Background: a grinding wheel spins just outside the motor housing of a small bench machine. This wall closes that end and steadies the wheel's bearing.

Requirements, in mm from the base's front left corner, z up from its top:
- Close the housing, whose inside runs from y 73.2 to 158.8. It is 43.8 high up to y 113.2 and 69.8 high behind that. Its front flange, 1.2 thick, lies on the base up to y 88.
- The bearing carrier, 40 across, bears on the wall's inner face at x 3.2. Its axis is at y 136, z 44.5. It has three M3 threads on a 32 circle, one straight below the axis.
- The motor sets the carrier's centre, up to 0.5 off, and its place along x varies slightly.
- A 17.5 collar turns through the wall. The 24 mm bearing, flush with the carrier's face, must not come out.
- Radial load from the bearing: 92 N.
- M4 screws come up through the base at x 10.5, y 99 and 149.
- Grit and sparks outside. 3,000 a year.

The wall must be stiff up, down and sideways, yet give a little along the axis so that it does not strain the motor's bearings. A flat sheet does exactly that. I use 1.2 mm DC01, laser cut with one fold and powder coated.

The outline follows the housing's stepped inside with a 0.5 mm gap, so it slips in after powder coating. It has no vents, because the grit is on this side. The sheet alone would not keep the grit out: the 0.5 mm gap would stay open, and so would the foot's ends, where the openings are 3.6 mm high and up to 3 mm wide at the front and 1.8 mm at the rear. I therefore close the whole seam and both openings with a bead of low-modulus polyurethane sealant, laid from outside once the wall is screwed down and the carrier clamped, and before the grinding wheel goes on. The housing's back wall is also cut away at this corner, 3.6 mm high from the base and as far as x 22, so the bead runs on round the corner and fills that gap down to the base. The wall stands 2 mm inside the housing's end, which gives the bead a corner to lie in; it is soft enough to let the wall give. It cures for a day before the machine runs, and is cut and laid anew if the wall ever comes off. It must not be silicone, whose vapour fouls the brushes and commutator of the motor inside.

The central hole is 21 mm. That leaves 1.75 mm round the turning collar and still covers the outer 1.5 mm of the bearing, which the wall therefore keeps in its seat.

The M3 screws pass through 4.5 mm holes, with 7 mm washers under their heads to span them. The carrier can shift 0.75 mm any way to suit the motor, and is then clamped.

A foot 66 mm long and 16 mm wide folds inward at the bottom, with reliefs at its ends. Two M4 clinch nuts in it take the base's screws.

The part in CadQuery (millimetres):

```python
"""End wall. Shuts the grit out once its edges are sealed, and holds the bearing carrier: stiff in its plane, it yields along the axis to suit the motor"""

from math import cos, radians, sin
import cadquery as cq

PLATE, SHEET = 2.5, 1.2
BEND_R = {PLATE: 2, SHEET: 1.3}
CLINCH_HOLE = {4: 5.4, 5: 6.4}
FRONT_Y = 72
STEP_Y = 112
BACK_Y = 160
BOX_H = 45
HOOD_H = 71
FLANGE = 16
FLANGE_HOLE = 8.5
WALL_X, WALL_FOOT_Y, WALL_FOOT_L, WALL_SCREW_PITCH, WALL_GAP = 2, 124, 66, 50, 0.5
WALL_SCREWS = [(WALL_X + FLANGE_HOLE, WALL_FOOT_Y + i * WALL_SCREW_PITCH / 2) for i in (-1, 1)]
MOTOR_Y, MOTOR_Z = (STEP_Y + BACK_Y) / 2, 44.5
CARRIER_BORE = 21
CARRIER_PCD = 32
CARRIER_SLACK = 4.5
CARRIER_HOLES = [(CARRIER_PCD / 2 * cos(radians(a)), CARRIER_PCD / 2 * sin(radians(a))) for a in (0, 120, 240)]
CARRIER_SCREWS = [(MOTOR_Y + v, MOTOR_Z - u) for u, v in CARRIER_HOLES]

inset, hem = SHEET + WALL_GAP, 3 * SHEET
bend = BEND_R[SHEET] + SHEET

plate = (
    cq.Workplane("YZ", origin=(WALL_X, 0, 0))
    .polyline([
        (FRONT_Y + inset, inset), (BACK_Y - inset, inset), (BACK_Y - inset, HOOD_H - inset), (STEP_Y + inset, HOOD_H - inset),
        (STEP_Y + inset, BOX_H - inset), (FRONT_Y + inset, BOX_H - inset),
    ])
    .close()
    .extrude(SHEET)
    .edges("|X")
    .fillet(1.5)
)
# The bead of sealant also closes the openings that this leaves at the foot's ends
foot_notch = (
    cq.Workplane("YZ", origin=(WALL_X, WALL_FOOT_Y, 0))
    .rect(WALL_FOOT_L + 4 * SHEET, 2 * hem)
    .extrude(SHEET)
    .edges("|X")
    .fillet(0.5)
)
plate = plate.cut(foot_notch)
for places, d in (([(MOTOR_Y, MOTOR_Z)], CARRIER_BORE), (CARRIER_SCREWS, CARRIER_SLACK)):
    plate = plate.cut(cq.Workplane("YZ", origin=(WALL_X, 0, 0)).pushPoints(places).circle(d / 2).extrude(SHEET))

foot = (
    cq.Workplane("XZ", origin=(WALL_X, WALL_FOOT_Y, 0))
    .moveTo(0, hem)
    .lineTo(0, bend)
    .tangentArcPoint((bend, 0), relative=False)
    .lineTo(FLANGE, 0)
    .lineTo(FLANGE, SHEET)
    .lineTo(bend, SHEET)
    .tangentArcPoint((SHEET, bend), relative=False)
    .lineTo(SHEET, hem)
    .close()
    .extrude(WALL_FOOT_L / 2, both=True)
    .edges("|Z and >X")
    .fillet(2)
)
screw_holes = cq.Workplane("XY").pushPoints(WALL_SCREWS).circle(CLINCH_HOLE[4] / 2).extrude(SHEET)

result = plate.union(foot).cut(screw_holes)
```
